- Floor of a bench tube shaker; carries everything and is lifted by hand. Total 8.3 kg, of which the drive is about 7 kg.
- Datum: bench z = 0, x from the centreline, y rearward.
- Drive chassis: underside z 15, M5 screws from below at (±60, 0) and (±60, 92), through steel sleeves 8 across and 6 long that stand 3 into the chassis, with 15 mm washers. Its motor, 42 square and centred at (0, 46), hangs down to z 12.
- Power supply: underside z 15, M3 from below at (±47.6, -103.2) and (±47.6, -58.8).
- Housing: 196 × 283 bowed outline from y -138 to 145, meets at z 35, where its front edge has a notch 142.4 wide and 6.2 high for a tongue on this part; 3.5 mm screws from below at (±82, -100), z 77, and (±82, 122), z 103.
- Control bracket: z 18, 2.9 mm screws at (±75, -68) and (±75, -50).
- Rear panel: 1.5 thick, lower edge z 13, outer face y 137; needs steadying against plug force.
- Four rubber feet, 6 high, on 2.9 mm screws from below that reach z 13; the drive rocks with 2 N m at 33 Hz.
- Air enters below; stray liquid must leave. 1,500 a year.

So many fixing points at different heights suit one moulding. I choose flame-retardant ABS, with a 3 mm wall and 1° of draft on the bosses. The chassis and supply pads and the housing posts are hollow from below. That keeps their walls thin and lets the screw heads sit inside. The chassis pads have 7.9 mm holes, so the 8 mm sleeves press in and take the screw load instead of the plastic.

The feet go at (±79, -35) and (±79, 106), close to the chassis pads, so the floor doesn't spring between them under the rocking. Ribs 1.8 thick stiffen it. Two slotted ribs at x ±40 hold the rear panel's lower edge.

Each side has a hand hollow 8 mm high at the edge, centred at y 42, near the heavy drive, so the unit lifts level. Three grilles of eight 2.4 × 20 slots let air in and liquid out. The ribs stand 5 mm above the floor, and unbroken they would close off the cells that have no grille: the one between y -59 and 0 would hold over 30 ml, up to 1 mm below the power supply. So the ribs have gaps 5 mm wide, down to the floor, and every cell drains to a grille. The ribs that tie each foot to the nearest chassis pad stay whole. A 3 mm lip locates the housing at the seam.

CAD program (CadQuery, mm):

```python
"""Base."""

from math import radians, tan
import cadquery as cq

HALF, FRONT, BACK, SEAM, WALL, DRAFT = 98, -138, 145, 35, 3, 1
BOWS, CORNERS = (12, 5), (20, 10)  # front, back
TONGUE, LIP = (142, 6), 3  # lip
BASE_Z, SOLE_HALF, SOLE_ENDS = 6, 96.5, (-123, 143)
HOLLOW_Y, HOLLOW_R, HOLLOW_RISE, HOLLOW_TILT = 42, 280, 8, 20
POSTS = [(x, y, z) for x in (-82, 82) for y, z in ((-100, 77), (122, 103))]
FEET = [(x, y) for x in (-79, 79) for y in (-35, 106)]  # close to the chassis, so that the base doesn't spring between them
GRILLE, GRILLES = (2.4, 20), [(6 * i - 21, y) for i in range(8) for y in (-81, 78, 107)]  # air in, stray liquid out
# Gaps in the ribs, 5 wide at the floor, lead every cell to a grille; the corners drain round the long ribs' ends
DRAIN, DRAINS = 5.2, ([(0, y) for y in (-102, -59, 122)] + [(x, y) for x in (-62, 62) for y in (-81, -47, 46, 114)]
                      + [(x, y) for x in (-75, 75) for y in (0, 92)])
LIMITER, CHASSIS_WASHER = (5.3, 8, 6), (5.3, 15, 1.2)  # steel sleeves that locate the chassis and bear its screws' load
DECK, BOSS_TOP = 15, 18  # the pads under chassis and supply; the bosses under the bracket
SHEET = 1.5
BRACKET_SCREWS = [(x, y) for x in (-75, 75) for y in (-68, -50)]
DRIVE_Y = 46
CHASSIS_BOLTS = [(x, y) for x in (-60, 60) for y in (-46, 46)]
SUPPLY_Y = -81
SUPPLY_HOLES = [(x, y) for x in (-47.6, 47.6) for y in (-22.2, 22.2)]
REAR_Y = 137
REAR_BOTTOM = 13
FORKS, FORK_TOP, FORK_PLAY = (-40, 40), 19, 0.8  # slotted ribs that take the plug's push at the panel's lower edge


def level(z):
    return cq.Plane((0, 0, z), (1, 0, 0), (0, 0, 1))


def ceiling(z):
    """Looks down from z; x is mirrored."""
    return cq.Plane((0, 0, z), (-1, 0, 0), (0, 0, -1))


def bowed(half, ends, bows, corners, inset=0):
    """An outline with straight sides and a bowed front and back."""
    (front, back), (bow_f, bow_b) = ends, bows
    outline = (
        cq.Workplane()
        .moveTo(-half, front + bow_f)
        .threePointArc((0, front), (half, front + bow_f))
        .lineTo(half, back - bow_b)
        .threePointArc((0, back), (-half, back - bow_b))
        .close()
    )
    sketch = (
        cq.Sketch()
        .face(outline.val())
        .vertices("<Y").fillet(corners[0]).reset()
        .vertices(">Y").fillet(corners[1]).reset()
    )
    if inset:
        sketch = cq.Sketch().face(sketch.wires().val().offset2D(-inset)[0])
    return sketch


def drafted(outline, plane, height, angle=DRAFT):
    return cq.Workplane(plane).placeSketch(outline).extrude(height, taper=angle)


def rounded(size, r, places):
    return cq.Sketch().push(places).rect(*size).reset().vertices().fillet(r).reset()


def peg(places, d, z0, z1, angle=DRAFT):
    """Round bosses or core pins, d across at z1, that widen toward z0."""
    height = abs(z1 - z0)
    cone = cq.Solid.makeCone(
        d / 2 + height * tan(radians(angle)), d / 2, height,
        cq.Vector(0, 0, z0), cq.Vector(0, 0, z1 - z0),
    )
    return cq.Workplane().pushPoints(places).eachpoint(lambda at: cone.moved(at))


def plan(inset=0):
    return bowed(HALF, (FRONT, BACK), BOWS, CORNERS, inset)


def tongue():
    half, height = TONGUE[0] / 2, TONGUE[1]
    top = half - height / tan(radians(70))
    return (
        cq.Workplane("XZ", origin=(0, -100, 0))
        .polyline([(-half, SEAM), (half, SEAM), (top, SEAM + height), (-top, SEAM + height)])
        .close()
        .extrude(50)
        .edges("|Y").edges(">Z")
        .fillet(5)
    )


def tub(inset):
    sole = bowed(SOLE_HALF, SOLE_ENDS, (7, 4), CORNERS, inset)
    body = (
        cq.Workplane()
        .placeSketch(
            sole.moved(cq.Location((0, 0, BASE_Z))),
            plan(inset).moved(cq.Location((0, 0, SEAM))),
        )
        .loft(ruled=True)
    )
    if inset:
        body = body.cut(cq.Workplane().box(300, 400, BASE_Z + inset, centered=(True, True, False)))
    body = body.faces("<Z").edges().fillet(4 - inset * 0.8)
    roller = cq.Workplane("YZ", origin=(-40, 0, -HOLLOW_R)).circle(HOLLOW_R + inset).extrude(80).val()
    for side in (-1, 1):  # hand hollows
        at = cq.Location((side * SOLE_HALF, HOLLOW_Y, BASE_Z + HOLLOW_RISE), (0, -side * HOLLOW_TILT, 0))
        body = body.cut(cq.Workplane(obj=roller.moved(at)))
    return body


def base_pads():
    """Hollow pads and posts that take a screw from below: place, top, room for the head, hole."""
    return ([((x, y + DRIVE_Y), DECK, CHASSIS_WASHER[1] + 1, LIMITER[1] - 0.1) for x, y in CHASSIS_BOLTS]
            + [((x, y + SUPPLY_Y), DECK, 7, 3.4) for x, y in SUPPLY_HOLES] + [((x, y), z, 7.5, 4) for x, y, z in POSTS])


def base_recesses():
    recesses = drafted(rounded(GRILLE, 1, GRILLES), level(BASE_Z), WALL, 3)
    recesses = recesses.union(peg(FEET, 2.3, BASE_Z, BOSS_TOP - 2, 0.5))
    for at, top, head, hole in base_pads():
        recesses = recesses.union(peg([at], head, BASE_Z, top - WALL))
        recesses = recesses.union(cq.Workplane(level(top - WALL)).center(*at).circle(hole / 2).extrude(WALL))
    return recesses


def make_base():
    floor = BASE_Z + WALL
    edge = (
        drafted(plan(), level(SEAM), TONGUE[1])
        .intersect(tongue())
        .union(drafted(plan(WALL / 2 + 0.2), level(SEAM), LIP))
        .cut(drafted(plan(WALL - 0.1), ceiling(SEAM + TONGUE[1]), TONGUE[1]))
    )

    grid = [
        ((1.8, 246), [(x, 10) for x in (-62, 62)]),
        ((190, 1.8), [(0, y) for y in (-102, -59, 0, 92, 122)]),
        ((35, 1.8), FEET),
    ]
    forks = rounded((1.8, 18), 0.5, [(x, REAR_Y - 1) for x in FORKS])
    slots = rounded((4, SHEET + FORK_PLAY), 0.5, [(x, REAR_Y - SHEET / 2) for x in FORKS])
    ribs = drafted(forks, level(floor - 1), FORK_TOP - floor + 1)
    for size, places in grid:
        ribs = ribs.union(drafted(rounded(size, 0.5, places), level(floor - 1), 6))
    ribs = ribs.cut(drafted(slots, ceiling(FORK_TOP), FORK_TOP - REAR_BOTTOM + 1))
    ribs = ribs.cut(drafted(rounded((DRAIN, DRAIN), 0.5, DRAINS), ceiling(DECK), DECK - BASE_Z))
    ribs = ribs.intersect(tub(WALL / 2))

    base = tub(0).cut(tub(WALL)).union(edge).union(ribs)
    for at, top, head, hole in base_pads():
        base = base.union(peg([at], head + 4.6, floor - 1, top))
    return (
        base
        .union(peg(FEET + BRACKET_SCREWS, 6.5, floor - 1, BOSS_TOP))
        .cut(peg(BRACKET_SCREWS, 2.3, BOSS_TOP, floor, 0.5))
        .cut(base_recesses())
    )


result = make_base()
```
